The far flank of a rented driverless forklift needs an outer skin that a fitter can change quickly after a knock. x is measured back from the load axle, heights from the floor, depth out from the steel side frame.

- Covers x = 217 to 1,237 and heights 156 to 1,465, no deeper than 80 mm.
- Leaves the battery bay open to view: about 560 x 850 mm, centred near x = 685, height 665.
- Stands on two upright 10 mm pegs at x = 427 and 1,027, 40 mm out from the frame. A metal rail glued to the inside of its skin at heights 1,294 to 1,354, which lies on the side frame's top edge, takes the screws.
- Carries two emergency stop buttons at x = 312 and 1,130, height 1,405: 22.5 mm holes, 60 mm collars that narrow to 56 mm at the foot, 40 mm of room behind. They should stand out as little as possible.
- 5 to 40 °C.
- 150 a year; no tool over 10,000 euros.

A skin of 1,020 x 1,309 mm at 150 a year suits vacuum forming: one single-sided tool, and ABS sheet that is coloured through, so scratches don't show bare material. An injection tool of this size would cost far more than allowed.

The wall is 4 mm and the depth nearly 80 mm, with 3 degrees of draft so that it leaves the tool. Outer edges are rounded by 12 mm, because sheet thins at sharp corners. The bay's opening, 570 x 868 mm at the face, has its own drafted rim running back toward the frame, which stiffens the panel around the hole.

The stop buttons sit in a strip dished 9 mm deep with sloping sides, wider around each button for its collar. Behind it 67 mm is left for their 40 mm necks and plugs.

The lower edge has two 11 mm holes for the 10 mm pegs, so the plastic can grow with heat. Holes are drilled in a jig after trimming.

The part in CadQuery (millimetres):

```python
"""Side cover. x is minus the distance back from the load axle, y the height from the floor, z the depth out from the side frame."""

import math
import cadquery as cq

SIDES = (-1, 1)
PLATE = 20
BODY_X = 215
SEAM_X = 1237
FRAME_Y = 500
LEDGE_Z = 135
SKIN_Z = LEDGE_Z + PLATE + 1
WALL, DRAFT, COVER_DEPTH, COVER_TOP = 4, 3, 80, 1465
EASE = 0.9  # a formed edge's inner radius is less than its outer by this part of the wall
OPENING_X, OPENING_Z, OPENING_W, OPENING_H = 687, 658, 570, 868
DISH_Z, DISH_DEPTH, DISH_SLOPE, STOP_XS = 1405, 9, 40, (312, 1130)
PANEL_HOLE = 22.5
COVER_GAP = 0.5
COVER_MID = (BODY_X + 2 + SEAM_X) / 2
PEGS = [(COVER_MID + s * 300, 560) for s in SIDES]


def tan(degrees):
    return math.tan(math.radians(degrees))


def rectangle(width, height, radius):
    return cq.Sketch().rect(width, height).vertices().fillet(radius)


def dish_outline(z, grow):
    """The dished control strip, wider at each stop button."""
    a0, a1 = STOP_XS[0], STOP_XS[0] + 6
    b0, b1 = STOP_XS[1] - 4, STOP_XS[1] + 14
    half, end, blend = 64 / 2 + grow, 74 / 2 + grow, 40 - grow
    # each blend arc is tangent to the round end and to the strip's straight side
    run = math.sqrt((end + blend) ** 2 - (half + blend) ** 2)
    tx = end * run / (end + blend)
    ty = end * (half + blend) / (end + blend)
    return (
        cq.Workplane("XY", origin=(0, DISH_Z, z))
        .moveTo(a0, -end)
        .lineTo(a1, -end)
        .tangentArcPoint((a1 + tx, -ty), relative=False)
        .tangentArcPoint((a1 + run, -half), relative=False)
        .lineTo(b0 - run, -half)
        .tangentArcPoint((b0 - tx, -ty), relative=False)
        .tangentArcPoint((b0, -end), relative=False)
        .lineTo(b1, -end)
        .tangentArcPoint((b1, end), relative=False)
        .lineTo(b0, end)
        .tangentArcPoint((b0 - tx, ty), relative=False)
        .tangentArcPoint((b0 - run, half), relative=False)
        .lineTo(a1 + run, half)
        .tangentArcPoint((a1 + tx, ty), relative=False)
        .tangentArcPoint((a1, end), relative=False)
        .lineTo(a0, end)
        .tangentArcPoint((a0, -end), relative=False)
        .close()
        .val()
    )


def side_form(wall=0.0, past=0.0):
    """Drawn in x and y, with x still positive, and rising along z, outward from the side frame."""
    flare, top, lip = past * tan(DRAFT), COVER_DEPTH - wall, wall * tan((90 - DISH_SLOPE) / 2)
    edge = wall - flare
    height = top + past
    body = (
        cq.Workplane("XY", origin=(COVER_MID, (SKIN_Z + COVER_TOP) / 2, -past))
        .placeSketch(rectangle(SEAM_X - BODY_X - 2 - 2 * edge, COVER_TOP - SKIN_Z - 2 * edge, 19 - edge))
        .extrude(height, taper=DRAFT)
    )
    grow = wall - height * tan(DRAFT)  # the opening is narrowest at the side frame
    opening = (
        cq.Workplane("XY", origin=(OPENING_X, OPENING_Z, -past))
        .placeSketch(rectangle(OPENING_W + 2 * grow, OPENING_H + 2 * grow, 22 + grow))
        .extrude(height, taper=-DRAFT)
    )
    form = body.cut(opening).faces(">Z").edges().fillet(12 - EASE * wall)

    dish = cq.Solid.makeLoft(
        [dish_outline(top, lip), dish_outline(top - DISH_DEPTH, lip - DISH_DEPTH * tan(DISH_SLOPE))],
        True,
    )
    dish_rim = cq.selectors.BoxSelector(
        (STOP_XS[0] - 40, DISH_Z - 40, top - 1), (STOP_XS[1] + 54, DISH_Z + 40, top + 1)
    )
    return form.cut(dish).faces(">Z").edges(dish_rim).fillet(12 - EASE * wall)


def side_cover(holes):
    panel_holes = cq.Workplane("XY").pushPoints(holes).circle(PANEL_HOLE / 2).extrude(COVER_DEPTH)
    peg_holes = (
        cq.Workplane("XZ", origin=(0, SKIN_Z, 0))
        .pushPoints([(x, y - FRAME_Y - PLATE) for x, y in PEGS])
        .circle(11 / 2)
        .extrude(-4 * WALL)
    )
    return side_form(past=-COVER_GAP).cut(side_form(WALL, 1)).cut(panel_holes).cut(peg_holes)


# the far side
result = side_cover([(x, DISH_Z) for x in STOP_XS]).mirror("YZ")
```
